- Clamps the inner ring of a robot joint's output bearing onto the turning flange.
- Datum: the bearing's front face, measured forward.
- Flange: male thread M39 x 0.5 from 0.9 to 2.8, its front end chamfered by 0.4.
- Bearing inner ring: 40 mm bore, 44.2 mm outside. The outer ring starts at 46.8 mm and stands still.
- Room: a fixed recess 47 mm across and 3 mm deep.
- Load: holds the bearing under 250 N from the side at the flange; turns at up to 350 rpm, both ways.
- Tightened from the front before the housing is closed. Grease, indoors.
- Needed: 5,000 a year.

The recess allows 3 mm of depth, so the ring is 2.6 mm wide and clears its wall by 0.4 mm. At 44 mm outside it stays on the bearing's inner ring and can't touch the outer one.

It is a plain turned and threaded piece, so free-cutting steel from tube suits it, blackened against rust. About 1.5 mm of full thread engages, three turns of the 0.5 mm pitch. Three turns right round a 39 mm circle are enough for a clamp that carries no drive torque. Because the joint reverses, the thread needs locker.

There is no room for a hexagon. Four round-bottomed slots, 3.6 mm wide at the rim and 1.2 mm deep, are cut for a hook spanner. They go only 1 mm back from the front face, so the face on the bearing stays whole.

The part in CadQuery (millimetres):

```python
"""Lock ring. Its front face is at z = 0 and its body below; the bearing's front face, the brief's datum, is at z = -2.6, and forward is +z."""

import cadquery as cq

EDGE = 0.2
LOCK_THREAD = 39
LOCK_D, LOCK_W, LOCK_SLOTS, LOCK_SLOT_W, LOCK_SLOT_DEPTH, LOCK_SLOT_L = 44, 2.6, 4, 4, 1.2, 1

ring = (
    cq.Workplane("XY")
    .circle(LOCK_D / 2)
    .circle(LOCK_THREAD / 2)
    .extrude(-LOCK_W)
    .edges(cq.selectors.RadiusNthSelector(-1))
    .chamfer(EDGE)
)

slots = (
    cq.Workplane("XY")
    .polarArray(LOCK_D / 2 + LOCK_SLOT_W / 2 - LOCK_SLOT_DEPTH, 0, 360, LOCK_SLOTS)
    .circle(LOCK_SLOT_W / 2)
    .extrude(-LOCK_SLOT_L)
)

result = ring.cut(slots)
```
